- Left half of one pole's housing in a 500 V fuse disconnector; it locates and insulates the pole's inside. Finger-safe, indoors.
- Positions: (depth from back, height from foot), mm; x from the pole's middle. Pole pitch 27.
- 35 mm rail: edges at heights 40 and 75, lips 1 thick, their fronts at depth 5.5.
- The right half closes on it for good.
- Fuse carrier: Ø8.8 hub at (43.5, 32.5), swings 55°.
- Contact clips: backs 1.2 thick, centred at depths 24 and 15.7, jaws at heights 64–71.5 and 20–27.5. A spring 0.6 thick and 6.5 high lies behind each back.
- M5 terminal screws at heights 97 and 8: Ø8.5 heads, fronts at depths 34.5 and 45.5, must not fall out. 2.5 N m plus the screwdriver's push.
- Wire clamps 14.6 wide, 9 high, sliding 7.2 in depth; wires to 25 mm² from above and below.
- Rail latch 21.4 x 2.8, sliding 3.5 down. Its spring, Ø3 x 14, stands at (2.9, 15.5) and goes in from the back.
- Next pole on the left: three snap connectors at (6, 80), (10.5, 15) and (54, 40), with Ø7.3 collars and prongs that catch behind 4 mm of wall.
- 150,000 a year.

Much has to be located in one shell, so it is injection moulded in flame-retardant PA6 and pulled sideways, across the pole. Ribs, pockets and the rail hook then all form in the pull direction, with 0.55° of draft. The side wall is 2.5 mm, and 4 mm at the connector sockets, but only 1.1 mm where the outer recesses lie beside the wire clamps and 0.8 mm between the lower recess and the room for the lower screw's head.

The seam lies at x = 3 and steps out to 9.5 and 11 round the two screws. Each screw eye is therefore a whole hole in this half, made by a side pin in the mould. The eye is Ø6.6, smaller than the Ø8.5 head, so the screw is captive, and the head lies 4 mm deep, beyond a finger tip. A 1.4 mm fork behind the head takes the screwdriver's push.

Six Ø4.1 spigots, 5 mm long, locate the other half and sleeve the rivets. With the tongues round the wire clamps, they lengthen the surface path through the seam. The hub turns in a Ø9.1 hole. The hook reaches 2.8 mm behind the rail's upper lip.

CAD program (CadQuery, mm):

```python
"""Base."""

from math import copysign, cos, radians, sin, tan
import cadquery as cq

SIDE = cq.Plane((0, 0, 0), (0, -1, 0), (-1, 0, 0))
DRAFT, PLAY, WALL, RIB = 0.55, 0.2, 2, 1.5
PITCH = 27
HEIGHT = 106
HALF, INNER = PITCH / 2, 11
SEAM, CAP_SEAM, SEAM_STEP = 3, 9.5, (20.5, 85)
FRONT, SHOULDER, CAP_FRONT, NOSE = 49.5, 30.5, 38.5, 72.7
CHIN, LINTEL, LEDGE, SHELF = 35, 71.4, 77, 79.6
CAP_LOW, CAP_HIGH, CAP_R = 90, 104.5, 1.4
STRIKER_HALF, STRIKER_END, STRIKER_TOP = 3, 46, 84.2
KERB_START, KERB_W, KERB_TOP = 35.5, 2.5, 81
GUIDE_START, GUIDE_END, GUIDE_H, GUIDE_FLOOR = 36.5, 50, 1.5, 4.5
SIDE_RECESSES, RECESS_FLOOR = [(6.6, 93.3, 29.3, 99), (16.6, 4.6, 41.7, 10.9)], 8.6
VENTS, VENT_FIRST, VENT_PITCH, VENT_W, VENT_DEPTH, VENT_LOW, VENT_END = 3, 53.6, 3.5, 1.8, 1.1, 73, 6
TOP_GROOVES, FOOT_GROOVES, TOP_GROOVE, FOOT_GROOVE, GROOVE_PITCH, GROOVE_W, GROOVE_END = 2, 3, 23.3, 33.2, 4.5, 2.3, 7.5
ARCH_R, CLICK_R, CLICK_ANGLE, CLICK_PAST = 41.4, 27, -13, 4.5
RIVETS = [(6, 87.5), (28, 88), (10, 52.5), (10.5, 7.5), (45, 16.5), (67.5, 75)]
RIVET_D = 2
RIVET_GRIP = 20
BOSS_R = 3
SPIGOT_D, SPIGOT_END, LAP_T, LAP_END = 4.1, 8, 1.2, 10.5  # they lengthen the creepage through the seam
SOCKETS = [(6, 80), (10.5, 15), (54, 40)]
SOCKET_D, SOCKET_DEPTH, SOCKET_HOLE, SOCKET_WALL = 7.5, 1.8, (5.2, 4.2), 4
SEAL, SEAL_D = (67.5, 63), 2
RAIL_FLOOR, RAIL_SLOT, RAIL_LOW, RAIL_W, HOOK_REACH = 5.5, 1.2, 39.9, 35.2, 2.8
RAIL_HIGH, LIP_BACK = RAIL_LOW + RAIL_W, RAIL_FLOOR - RAIL_SLOT
LATCH_BACK = 1.5
PAWL_CREST = 22.5
RIDGE_X, RIDGE_W, PARK = 10, 0.8, 2.9  # pulled further than PARK, the latch stays open
COIL_SEAT = 15.5
COIL_D = 3
COIL_L = 14
HUB, HUB_D, LEAN, SWING = (43.5, 32.5), 9, 12, 55
SPINE_FRONT = -0.5
TERMINALS = [(CAP_FRONT, 97), (FRONT, 8)]
SCREW_D = 5
SCREW_L = 13
HEAD_H = 3
EYE_R, EYE_MOUTH_R, EYE_CONE, HEAD_SUNK = 3.3, 4.6, 1.2, 4  # the IEC 60529 finger enters 3
TAIL_FRONT = HEAD_SUNK + HEAD_H + SCREW_L
CLIP_T = 1.2
STRAP_W = 15
CAGE_T = 2
CAGE_W = 10.6
CAGE_H = 9
CAGE_OPEN = 7.2
APRON = 6
THROAT, FORK_T = 7.2, 1.4  # the throat passes 25 mm2 and stops the finger
POCKET, POCKET_L, HEAD_ROOM = CAGE_H / 2 + 0.3, TAIL_FRONT + CLIP_T + CAGE_OPEN + APRON + PLAY, HEAD_SUNK + HEAD_H
UPPER_JAW = (64, 71.5)
LOWER_JAW = (20, 27.5)
UPPER_BACK = 24
LOWER_BACK = 15.7
UPPER_TAIL, LOWER_TAIL = (face - TAIL_FRONT - CLIP_T / 2 for face, _ in TERMINALS)
UPPER_END, LOWER_END = TERMINALS[0][1] + CAGE_H / 2, TERMINALS[1][1] - CAGE_H / 2
UPPER_NECK, LOWER_NECK = TERMINALS[0][1] - POCKET, TERMINALS[1][1] + POCKET
LOWER_RUN = 16.2
SPRING_T = 0.6
SPRING_W = 6.5


def shape(*points):
    """A side profile: corners (depth, height), each with a radius if it is rounded."""
    return points


def rect(a0, b0, a1, b1, *radius):
    return shape((a0, b0, *radius), (a1, b0, *radius), (a1, b1, *radius), (a0, b1, *radius))


def patch(centre, w, h):
    return rect(centre[0] - w / 2, centre[1] - h / 2, centre[0] + w / 2, centre[1] + h / 2)


def finger(root, tip, t):
    """A straight strip with a round end about its tip."""
    a, b = cq.Vector(*root), cq.Vector(*tip)
    way = (b - a).normalized() * (t / 2)
    out = cq.Vector(-way.y, way.x)
    b = b + way
    corners = [(a - out, ()), (b - out, (t / 2,)), (b + out, (t / 2,)), (a + out, ())]
    return shape(*[(p.x, p.y, *radius) for p, radius in corners])


def section(profile, x, inset=0.0):
    """The wire of a side profile at x, drawn in by inset."""
    points = [cq.Vector(*p[:2]) for p in profile]
    following = points[1:] + points[:1]
    ways = [(b - a).normalized() for a, b in zip(points, following)]
    area = sum(a.cross(b).z for a, b in zip(points, following))
    axis = cq.Vector(0, 0, copysign(1, area))
    wire, last = cq.Workplane(SIDE).workplane(offset=-x), None
    for p, point, a, b in zip(profile, points, ways[-1:] + ways[:-1], ways):
        corner = point + axis.cross(a + b) * (inset / (1 + a.dot(b)))
        r = p[2] - copysign(1, axis.dot(a.cross(b))) * inset if len(p) == 3 else 0
        half = a.getAngle(b) / 2
        start, end = corner - a * (r * tan(half)), corner + b * (r * tan(half))
        if last is None:
            wire = wire.moveTo(start.x, start.y)
        elif (start - last).Length > 1e-6:
            wire = wire.lineTo(start.x, start.y)
        if r:
            middle = corner + (b - a).normalized() * (r / cos(half) - r)
            wire = wire.threePointArc((middle.x, middle.y), (end.x, end.y))
        last = end
    return wire.close().val()


def across(profile, x0, x1, true_at=None):
    """A side profile extruded from x0 to x1; with true_at it has its size there and is drafted, narrowing toward its end."""
    if true_at is None:
        return cq.Solid.extrudeLinear(section(profile, x0), [], cq.Vector(x1 - x0, 0, 0))
    slope = copysign(tan(radians(DRAFT)), x1 - x0)
    return cq.Solid.makeLoft([section(profile, x, slope * (x - true_at)) for x in (x0, x1)], True)


def pin(at, d, x0, x1, true_at=None):
    """The same with a round profile."""
    start, way = cq.Vector(x0, -at[0], at[1]), cq.Vector(x1 - x0, 0, 0)
    if true_at is None:
        return cq.Solid.makeCylinder(d / 2, abs(x1 - x0), start, way)
    slope = copysign(tan(radians(DRAFT)), x1 - x0)
    r0, r1 = (d / 2 - slope * (x - true_at) for x in (x0, x1))
    return cq.Solid.makeCone(r0, r1, abs(x1 - x0), start, way)


def on_stop(depth, gap=0.0):
    """A point under the open carrier's spine."""
    a = radians(LEAN + SWING)
    return depth, HUB[1] + ((depth - HUB[0]) * cos(a) - SPINE_FRONT - gap) / sin(a)


def behind_hub(r, angle, *radius):
    """A point of the side profile, so many degrees above the hub's level."""
    return (HUB[0] - r * cos(radians(angle)), HUB[1] + r * sin(radians(angle)), *radius)


def rivet_hole(at):
    return pin(at, RIVET_D + 0.15, HALF, -INNER, -RIVET_GRIP / 2)


def base_share():
    """All that lies on the base's side of the seam, which steps round both screw holes and laps round both cages."""
    far, (d, z), cap, front, collar, boss = 150, SEAM_STEP, CAP_FRONT - HEAD_ROOM, FRONT - WALL - 1, FRONT - HEAD_SUNK - PLAY, FRONT - 1.2
    roof, floor, under = TERMINALS[0][1] + POCKET + LAP_T, TERMINALS[1][1] - POCKET - LAP_T, LOWER_NECK - 0.4
    share = (
        cq.Workplane(obj=across(rect(-far, -far, 2 * far, 2 * far), -far, SEAM))
        .union(across(shape((cap, z), (far, z), (far, far), (d, far), (d, UPPER_END - 1), (cap, UPPER_END - 1)), SEAM, CAP_SEAM, SEAM))
        .union(across(shape((collar, -far), (far, -far), (far, CHIN - 2), (front, CHIN - 2), (front, 20), (boss, 20), (boss, under), (collar, under)), SEAM, INNER, SEAM))
    )
    # Tongues behind and before each wire mouth
    for lap in (
        shape((-far, 91), (4.2, 91), (4.2, UPPER_END), (9.5, UPPER_END), (9.5, roof), (-far, roof)),
        rect(UPPER_TAIL + PLAY, UPPER_END, SHOULDER - 1, roof),
        shape((13.7, floor), (20.5, floor), (20.5, LOWER_END), (15.2, LOWER_END), (15.2, 8), (13.7, 8)),
        rect(LOWER_TAIL + PLAY, floor, front, LOWER_END),
    ):
        share = share.union(across(lap, SEAM, LAP_END, SEAM))
    return share.cut(across(rect(-2 * far, COIL_SEAT - 0.5, LATCH_BACK, COIL_SEAT + COIL_L + 0.5), SEAM, -2, SEAM))  # way in for the latch spring


def housing_rooms():
    """What is hollow in the housing half, from the seam."""
    def room(profile, half=INNER):
        return across(profile, HALF, -half, SEAM)

    def rib(profile, top=-HALF - 1):
        return across(profile, -HALF, -top, SEAM)

    (_, upper), (_, lower) = TERMINALS
    floor, ceiling, roof = upper - POCKET - RIB, lower + POCKET + RIB, behind_hub(ARCH_R, 72)[1]
    behind, screen = CLIP_T / 2 + SPRING_T + PLAY, LOWER_BACK - CLIP_T / 2 - PLAY
    # A ramp pushes a proud link down; the arch round the hub then holds it there while the jaws grip
    arch = [(69, LINTEL), (48.6, 75.6, 6), behind_hub(ARCH_R, 86), behind_hub(ARCH_R / cos(radians(7)), 79, ARCH_R - 2), behind_hub(ARCH_R, 72)]
    # Main room, with the sill that stops the carrier
    rooms = cq.Workplane(obj=room(shape(
        (7.3, 18.7), (screen, 18.7), (screen, ceiling), (FRONT - WALL, ceiling), on_stop(FRONT - WALL, 0.3), on_stop(54.5, 0.3), (58.5, 37.5),
        on_stop(58.5), on_stop(60.4), (62.2, 37.6), (62.7, 34), (76, 34), (76, LINTEL), *arch,
        (29, roof), (29, floor), (2.3, floor), (2.3, LEDGE), (7.3, LEDGE, 1))))
    rooms = rooms.union(pin(HUB, HUB_D + 0.6, HALF, -INNER, SEAM))
    rooms = rooms.union(room(rect(7.3, RIVETS[3][1] + BOSS_R, screen - LAP_T, 17.4)))  # the lower socket opens into a cell of its own
    # Rivet bosses, each tied to its walls, and pads behind the connector sockets
    for (d, z), (to_d, to_z) in zip(RIVETS[:3] + RIVETS[4:], [(-6, 6), (6, 6), (-6, 0), (6, -6)]):
        rooms = rooms.cut(rib(rect(d - BOSS_R + min(to_d, 0), z - BOSS_R + min(to_z, 0), d + BOSS_R + max(to_d, 0), z + BOSS_R + max(to_z, 0), 2.5)))
    for at in SOCKETS:
        rooms = rooms.cut(rib(patch(at, 9.6, 9.6), HALF - SOCKET_WALL))
    # Seats of both clips and their springs
    back, low, front = UPPER_BACK - behind, UPPER_JAW[0] - PLAY, UPPER_BACK + 1.5
    rooms = rooms.cut(rib(shape((back - RIB, low - RIB, 1), (front, low - RIB), (front, low), (back, low), (back, roof), (29, roof), (30, roof + RIB), (back - RIB, roof + RIB, 1))))
    back, low = LOWER_BACK - behind, LOWER_JAW[1] - SPRING_W - PLAY
    shut, wide = (behind_hub(CLICK_R, CLICK_ANGLE + a) for a in (CLICK_PAST, SWING - CLICK_PAST))
    rooms = rooms.cut(rib(shape((back - RIB, 18), (screen, 18), (screen, low), (back, low), (back, shut[1] + RIB), (back - RIB, shut[1] + RIB))))
    rooms = rooms.cut(rib(rect(21, ceiling - 1, 23, LOWER_JAW[0] - PLAY)))
    for slot in (patch((22, LOWER_RUN), 6, CLIP_T + 2 * PLAY), patch((UPPER_BACK, roof + 1), CLIP_T + 2 * PLAY, 4)):
        rooms = rooms.union(room(slot, STRAP_W / 2 + PLAY))
    # Ribs that the carrier's finger clicks over, shut and wide open
    for root, tip in (((back - 1, shut[1]), shut), (RIVETS[2], wide)):
        rooms = rooms.cut(rib(finger(root, tip, RIB)))
    # Cage pockets, slots for the clips' straps and funnelled wire mouths
    for (face, z), edge, way in zip(TERMINALS, (HEIGHT, 0), (1, -1)):
        tail, w = face - TAIL_FRONT - CLIP_T, THROAT / 2
        rooms = rooms.union(room(rect(face - POCKET_L, z - POCKET, face - WALL, z + POCKET), CAGE_W / 2 + CAGE_T + PLAY))
        rooms = rooms.union(room(rect(face - HEAD_ROOM, z - POCKET, face - WALL, z + POCKET), CAP_SEAM if way > 0 else INNER))
        rooms = rooms.union(room(patch((tail + CLIP_T / 2, z - way * (POCKET + 1)), CLIP_T + 0.3, 2.6), STRAP_W / 2 + PLAY))
        a, b, inside, throat, out = tail + 0.1 - THROAT, tail + 0.1, z + way * 4, z + way * (POCKET + 2.6), edge + way
        funnel = shape((a, inside), (b, inside), (b, throat), (b + 2.4, out), (a - 4.5, out), (a, throat))
        cheeks = (
            cq.Workplane("XZ")
            .polyline([(-w, inside), (w, inside), (w, throat), (6.2, out), (-6.2, out), (-w, throat)])
            .close()
            .extrude(FRONT)
        )
        rooms = rooms.union(cheeks.intersect(room(funnel)))
    # Core-outs that keep the walls even
    rooms = (
        rooms.union(room(rect(7.3, 2, 12.5, 4.5)))
        .union(room(shape((2.4, UPPER_NECK), (5.1, UPPER_NECK), (5.1, 100.2), (29, 100.2), (29, upper + POCKET), (CAP_FRONT - POCKET_L, upper + POCKET))))
        .union(room(shape((28, 73.6), (34.8, 74.6), (34.8, 78), (31, 79), (28, 84)), 9))
        .union(room(shape((53, 76), (63.5, 74), (63.5, 77.4), (53, 77.4)), 8.5))
    )
    # Latch channel
    back, front = LATCH_BACK - PLAY, LIP_BACK + PLAY
    rooms = rooms.union(room(shape((back, 5.5), (-1, 5.5), (-1, -1), (front, -1), (front, 41), (-1, 41), (-1, 35), (back, 35))))
    rooms = rooms.cut(rib(rect(0, PAWL_CREST - PARK, 6, PAWL_CREST - PARK + RIDGE_W), RIDGE_X))
    for at in RIVETS:
        rooms = rooms.union(rivet_hole(at))
    # Slot for a fuse's striker; it ends behind the link, whose rim meets no edge
    rooms = rooms.union(room(rect(28, roof - 2, STRIKER_END, STRIKER_TOP), STRIKER_HALF))
    for face, z in TERMINALS:  # each head lies between a collar and a fork that takes the screwdriver's push
        fork = (face - HEAD_ROOM - PLAY - FORK_T / 2, z)
        rooms = rooms.cut(rib(patch(fork, FORK_T, 2 * POCKET + 1), -SEAM))
        rooms = rooms.union(room(patch(fork, FORK_T + 1, SCREW_D + 0.6), SCREW_D / 2 + 0.3))
        rooms = rooms.cut(rib(rect(face - HEAD_SUNK + 0.1, z - POCKET - 0.5, face, z + POCKET + 0.5), -EYE_MOUTH_R))
    return rooms.cut(rib(rect(0, COIL_SEAT - RIB, 6, COIL_SEAT), -COIL_D / 2))  # seat of the latch spring


def housing_recesses():
    """What is sunk into the housing half from its outer side."""
    def sunk(profile, floor):
        return across(profile, -HALF - 1, -floor, SEAM)

    recesses = [sunk(rect(*corners, 0.6), RECESS_FLOOR) for corners in SIDE_RECESSES]
    recesses.append(sunk(shape((GUIDE_START, LEDGE), (GUIDE_END, LEDGE), (GUIDE_END + GUIDE_H, LEDGE + GUIDE_H), (GUIDE_START, LEDGE + GUIDE_H)), GUIDE_FLOOR))  # accessory guide
    for k in range(VENTS):
        d = VENT_FIRST + k * VENT_PITCH
        for z, x in ((VENT_LOW, HALF - VENT_DEPTH), (LEDGE - VENT_DEPTH, INNER - VENT_DEPTH), (SHELF - VENT_DEPTH, VENT_END)):
            recesses.append(sunk(rect(d, z, d + VENT_W, SHELF + 1), x))
    recesses += [pin(at, 3.8, -HALF - 1, -RIVET_GRIP / 2, -HALF) for at in RIVETS]
    for at in SOCKETS:
        recesses.append(pin(at, SOCKET_D, -HALF - 1, SOCKET_DEPTH - HALF))
        recesses.append(across(patch(at, *SOCKET_HOLE), -HALF, SOCKET_WALL - HALF))
    recesses += [pin(at, d, -HALF - 1, -INNER) for at, d in ((HUB, HUB_D + 0.1), (SEAL, SEAL_D))]
    for k in range(TOP_GROOVES):
        for h, x in ((2, -GROOVE_END), (4.2, HALF - VENT_DEPTH)):
            recesses.append(sunk(patch((TOP_GROOVE + k * GROOVE_PITCH, HEIGHT), GROOVE_W, h), x))
    recesses += [sunk(patch((FOOT_GROOVE + k * GROOVE_PITCH, 0), GROOVE_W, 2.8), RIB - SEAM) for k in range(FOOT_GROOVES)]
    return recesses


def screw_hole(face, z, out=1):
    """Smaller than the screw's head, which it keeps captive."""
    return (
        cq.Workplane(SIDE)
        .polyline([(face - HEAD_SUNK, z), (face + out, z), (face + out, z + EYE_MOUTH_R), (face, z + EYE_MOUTH_R), (face - EYE_CONE, z + EYE_R), (face - HEAD_SUNK, z + EYE_R)])
        .close()
        .revolve(360, (0, z, 0), (1, z, 0))
    )


def housing_half():
    def body(profile, half):
        return across(profile, INNER, -half, SEAM)

    hook = RAIL_HIGH - HOOK_REACH
    outline = shape((7, 0, 6), (FRONT, 0, 1), (FRONT, CHIN - 0.2, 1.5), (65.2, CHIN + 1, 1), (64.6, 60, 2.5), (70, 61.7, 1), (70, 69), (NOSE, 71.8), (NOSE, 75.2),
                    (71.2, 78, 3), (66.4, 80), (63.8, LEDGE), (SHOULDER, LEDGE, 5), (SHOULDER, HEIGHT, 0.8), (3.6, HEIGHT, 1), (0, 88), (0, hook, 0.8),
                    (LIP_BACK - 1, hook), (LIP_BACK, hook + 1), (LIP_BACK, RAIL_HIGH), (RAIL_FLOOR, RAIL_HIGH), (RAIL_FLOOR, RAIL_LOW), (3, RAIL_LOW),
                    (0, 36.5, 2), (0, 3.5, 4))
    kerb = shape((KERB_START, SHELF - 0.6), (STRIKER_END - 0.3, SHELF - 0.6), (STRIKER_END - 0.3, KERB_TOP, 0.5), (KERB_START + 1, KERB_TOP, 0.5))
    cap = cq.Workplane(obj=body(rect(SHOULDER - 3, CAP_LOW, CAP_FRONT, CAP_HIGH), INNER)).edges().fillet(CAP_R)
    half = (
        cq.Workplane(obj=body(outline, HALF))
        .faces("<X").edges().chamfer(0.25)
        .union(pin(RIVETS[1], 7.6, INNER, -HALF, SEAM))
        .union(body(shape((28, 76), (64, 76), (66.5, SHELF), (SHOULDER + WALL, SHELF, 3), (SHOULDER + WALL, 92), (28, 92)), INNER))
        .union(cap)
        .union(across(kerb, -STRIKER_HALF, -STRIKER_HALF - KERB_W))
        .cut(housing_rooms())
    )
    for recess in housing_recesses():
        half = half.cut(recess)
    return half


base = housing_half().intersect(base_share())
for at in TERMINALS:
    base = base.cut(screw_hole(*at))
for at in RIVETS:  # spigots locate the cover and sleeve the rivets
    base = base.union(pin(at, SPIGOT_D, SEAM, SPIGOT_END, SEAM))
for at in RIVETS:
    base = base.cut(rivet_hole(at))

result = base
```
